A flameproof camera turret has a stainless 316 column with a camera barrel on each side. This piece carries one barrel's tilt shaft through the column's wall. Two per turret, 80 a year. Distances run outward from the column's axis, in mm.

- Column: 160 outside, 142 bore, with a 60 cross hole. The joint is permanent and gas-tight.
- Shaft: 24.98 across out to 117, then 28 to 127.
- Bearings: 25 × 37 × 7 from 87, and 25 × 42 × 9 from 108. Both must go in from outside, each against a shoulder.
- Shaft seal 28 × 42 × 7, from 119 to 126.
- Angle encoder, on one of the two sides, 50 across, from 47 to 57; its outer end needs a seat.
- The barrel's skin begins at 128.
- A flame path of at least 25 along the shaft.
- Load: 100 N at 180. Both housings must share one axis.

I lay the functions out in a row along the shaft. From the outside come a 42 mm bore for seal and larger bearing, a step to 37 for the smaller one, a short relief of 33, and the flame path. The steps shrink inward, so both bearings enter from outside and find their shoulders.

The flame path is a 25.2 bore from 57 to 85. That is 27 mm after its chamfers, with 0.22 of play, so the shaft never rubs. At the inner end a recess 50.05 across and 5 deep seats the encoder.

The load asks little: the outer bearing takes 100 × 89.5 / 22 = 407 N. The outside is a plain 59.9 cylinder for the column's hole. It ends at 126, 2 mm short of the barrel.

It is turned from 316 bar, to match the column's weld. The bearing seats and flame path keep 1 mm until both housings are welded in, and are then bored in line.

The part in build123d (millimetres):

```python
"""Tilt housing."""

import math
from build123d import *

BEARING = {"626": (6, 19, 6), "3202": (15, 35, 15.9), "3204": (20, 47, 20.6), "6004": (20, 42, 12), "6805": (25, 37, 7), "6905": (25, 42, 9), "6006": (30, 55, 13)}
CHAMFER = 0.5
PLAY = 0.05


def seat_of(bearing):
    """The bore for a ball bearing's outer ring: M7, and N7 for the larger ones."""
    outside = BEARING[bearing][1]
    return outside - (0.02 if outside > 45 else 0.01)


HOLLOW_D = 25
ENCODER_D = 50
NECK_D = 60
NECK_X = (52, 126)
TILT_BEARINGS = {"6805": 87, "6905": 108}
TILT_PATH = HOLLOW_D + 0.2
TILT_PATH_X = (57, 85)


def tilt_housing_outline(stock=0):
    (inner, x0), (outer, x1) = ((seat_of(size) - stock, x) for size, x in TILT_BEARINGS.items())
    return [(ENCODER_D + PLAY, NECK_X[0]), (NECK_D - 0.1, NECK_X[0]), (NECK_D - 0.1, NECK_X[1], 1), (outer, NECK_X[1], CHAMFER + stock / 2), (outer, x1), (inner, x1, CHAMFER + stock / 2), (inner, x0),
            (33, x0), (33, TILT_PATH_X[1]), *((TILT_PATH - stock, x, CHAMFER + stock / 2) for x in TILT_PATH_X[::-1]), (ENCODER_D + PLAY, TILT_PATH_X[0])]


def outline(corners):
    """A face through corners (x, y); a third value chamfers that corner, or rounds it if it is negative."""
    points, runs = [Vector(c[:2]) for c in corners], []
    for k, (corner, p) in enumerate(zip(corners, points)):
        size = corner[2] if len(corner) > 2 else 0
        back, ahead = (points[k - 1] - p).normalized(), (points[(k + 1) % len(points)] - p).normalized()
        half = math.radians(back.get_angle(ahead)) / 2
        leg = size if size >= 0 else -size / math.tan(half)
        crown = [p - (back + ahead).normalized() * size * (1 / math.sin(half) - 1)] if size < 0 else []
        runs.append([p + back * leg, *crown, p + ahead * leg] if size else [p])
    edges = []
    for run, following in zip(runs, runs[1:] + runs[:1]):
        if len(run) > 1:
            edges.append(Edge.make_three_point_arc(*run) if len(run) == 3 else Edge.make_line(*run))
        edges.append(Edge.make_line(run[-1], following[0]))
    face = Face(Wire(edges))
    return face if face.normal_at().Z > 0 else -face


def section(corners, edge=CHAMFER):
    """Half the section of a turned piece, from corners (diameter, z) that run anticlockwise; square outer corners are chamfered."""
    points, out = [Vector(c[0] / 2, c[1]) for c in corners], []
    for k, (corner, p) in enumerate(zip(corners, points)):
        a, b = p - points[k - 1], points[(k + 1) % len(points)] - p
        square = p.X > 0 and a.normalized().cross(b.normalized()).Z > 0.999
        out.append((p.X, p.Y, corner[2] if len(corner) > 2 else min(edge, 0.3 * a.length, 0.3 * b.length) * square))
    return Plane.XZ * outline(out)


def turned(corners, edge=CHAMFER, mode=Mode.ADD):
    revolve(section(corners, edge), Axis.Z, mode=mode)


corners = tilt_housing_outline()
edge = CHAMFER

with BuildPart() as piece:
    turned(corners, edge)

result = piece.part
```
